We need a housing that closes over an actuator's belt drive and also passes the full thrust to the rear mount: 13.6 kN, push and pull.

Datum: its front face at the screw axis, depths rearward, -x toward the motor, in mm. The front plate covers x = -185 to 60, y = ±60. Its six M6 screws reach 13.5 in, at x = 44, -62.5 and -169, y = ±53; 4 mm dowels stand at (54, 20) and (-179, -20).

Inside, pulleys of 76.4 and 57.3 pitch diameter turn at x = 0 and -124.63. The small one has 62 flanges and slides 3 inward and 1 outward. The belt's back stands 0.9 outside the pitch line. Pulleys end at depth 38.5. The screw heads on the shaft ends reach 43.5 at the large pulley, behind a 30 washer, and 41.5 at the small one.

The steel rear mount is 112 square, with four M10 on a 90 square that reach 17.5 in, a spigot 40 x 3 and a 4 mm dowel at (45, 0). Dusty shop; 300 a year.

Since this cover is also structure, I make it in one piece from a 6061 block, pocketed from the front. A frame with a separate lid would put one more bolted joint in the thrust path. At 300 a year milling needs no pattern, and two set-ups reach everything.

The pocket follows the belt, 1.5 outside its back, and is 40 deep. This leaves 19 mm walls around the large pulley, and room in the corners for the mount's M10 threads, 20 deep; at the thinnest, 2.7 mm remain between thread and pocket. Around the small pulley a 96 square room, 43 deep, clears the flanges through their slide and the screw head by 1.5.

At the large pulley the screw head reaches deeper than the pocket. The 40 bore for the mount's spigot goes right through the 8 mm floor, so the head stands in it. With the housing 48 deep and the spigot 3 long, 1.5 remains between them.

The M6 threads are 16 deep for screws that reach 13.5. The outside is anodised black.

CAD program (OpenSCAD, mm):

```openscad
// Belt housing.

$fn = 96;

AXIS_Z = 60;
EDGE = 0.5;  // chamfer of edges, and lead-in
RIM = 0.4;  // chamfer round the rear face
PITCH = [[3, 0.5], [4, 0.7], [5, 0.8], [6, 1], [8, 1.25], [10, 1.5]];
CORE = [[4, 3.3], [5, 4.2], [6, 5], [8, 6.8], [10, 8.5]];
DOWEL_D = 4;
DOWEL_DRILL = 3.8;
DOWEL_SEAT = 3.98;
DOWEL_DEPTH = 7;
BELT_PITCH = 5;
BELT_L = 460;
DRIVE_TEETH = 36;
SCREW_TEETH = 48;
BELT_BACK = 0.89;
DRIVE_R = DRIVE_TEETH * BELT_PITCH / (2 * PI);
SCREW_R = SCREW_TEETH * BELT_PITCH / (2 * PI);
HALF_SPAN = (BELT_L - PI * (DRIVE_R + SCREW_R)) / 4;
CENTRES = round(100 * (HALF_SPAN + sqrt(pow(HALF_SPAN, 2) - pow(SCREW_R - DRIVE_R, 2) / 2))) / 100;  // screw to motor, with the belt taut
BOX_H = 2 * AXIS_Z;
BOX_L = 245;
BOX_MIDDLE = AXIS_Z - BOX_L / 2;
HOUSING_T = 48;
BOX_SCREWS = [for (k = [-1, 0, 1], side = [-1, 1]) [BOX_MIDDLE + k * 106.5, side * 53]];
BOX_TAP = 16;
BOX_DOWELS = [for (side = [-1, 1]) [BOX_MIDDLE + side * 116.5, side * 20]];
BELT_ROOM = BELT_BACK + 1.5;  // the wall stands this far outside the pitch line
BELT_ROOM_DEPTH = 40;
DRIVE_ROOM_L = 96;
DRIVE_ROOM_W = 96;
DRIVE_ROOM_R = 12;
DRIVE_ROOM_DEPTH = 43;
CLEVIS_SPIGOT_D = 40;
CLEVIS_PATTERN = 90;
CLEVIS_TAP = 20;
CLEVIS_DOWEL = [CLEVIS_PATTERN / 2, 0];
CLEVIS_HOLES = [for (i = [-1, 1], j = [-1, 1]) [i, j] * CLEVIS_PATTERN / 2];
eps = 0.01;

module on_front(points) {
    for (p = points) translate([p.x, p.y, 0]) children();
}

module on_rear(points) {
    for (p = points) translate([p.x, p.y, -HOUSING_T]) rotate([180, 0, 0]) children();
}

module drilled(d, depth) {
    translate([0, 0, -depth]) cylinder(d = d, h = depth + eps);
}

// A 90 degree countersink, d across at the face.
module sunk(d) {
    translate([0, 0, -d / 2]) cylinder(r1 = 0, r2 = d / 2 + eps, h = d / 2 + eps);
}

module tapped(d, depth) {
    drilled(d, depth);
    drilled(lookup(d, CORE), depth + 3 * lookup(d, PITCH));
}

module dowel_seat() {
    drilled(DOWEL_SEAT, DOWEL_DEPTH);
    drilled(DOWEL_DRILL, DOWEL_DEPTH + 1);
    sunk(DOWEL_D + 0.6);
}

// An oblong with chamfered corners.
module box_outline() {
    translate([BOX_MIDDLE, 0]) hull() {
        square([BOX_L - 2 * EDGE, BOX_H], center = true);
        square([BOX_L, BOX_H - 2 * EDGE], center = true);
    }
}

module belt_outline(grow) {
    hull() {
        circle(SCREW_R + grow, $fn = 192);
        translate([-CENTRES, 0]) circle(DRIVE_R + grow, $fn = 192);
    }
}

module drive_room() {
    translate([-CENTRES, 0])
        offset(r = DRIVE_ROOM_R)
            square([DRIVE_ROOM_L - 2 * DRIVE_ROOM_R, DRIVE_ROOM_W - 2 * DRIVE_ROOM_R], center = true);
}

module blank() {
    hull() {
        translate([0, 0, RIM - HOUSING_T]) linear_extrude(HOUSING_T - RIM) box_outline();
        translate([0, 0, -HOUSING_T]) linear_extrude(eps) offset(delta = -RIM) box_outline();
    }
}

difference() {
    blank();
    translate([0, 0, -BELT_ROOM_DEPTH]) linear_extrude(BELT_ROOM_DEPTH + eps) belt_outline(BELT_ROOM);
    translate([0, 0, -DRIVE_ROOM_DEPTH]) linear_extrude(DRIVE_ROOM_DEPTH + eps) drive_room();

    // seat of the rear mount, a clevis
    on_rear([[0, 0]]) {
        drilled(CLEVIS_SPIGOT_D, HOUSING_T);
        translate([0, 0, -EDGE])
            cylinder(r1 = CLEVIS_SPIGOT_D / 2, r2 = CLEVIS_SPIGOT_D / 2 + EDGE + eps, h = EDGE + eps);
    }

    on_front(BOX_SCREWS) tapped(6, BOX_TAP);
    on_rear(CLEVIS_HOLES) tapped(10, CLEVIS_TAP);
    on_front(BOX_DOWELS) dowel_seat();
    on_rear([CLEVIS_DOWEL]) dowel_seat();
}
```
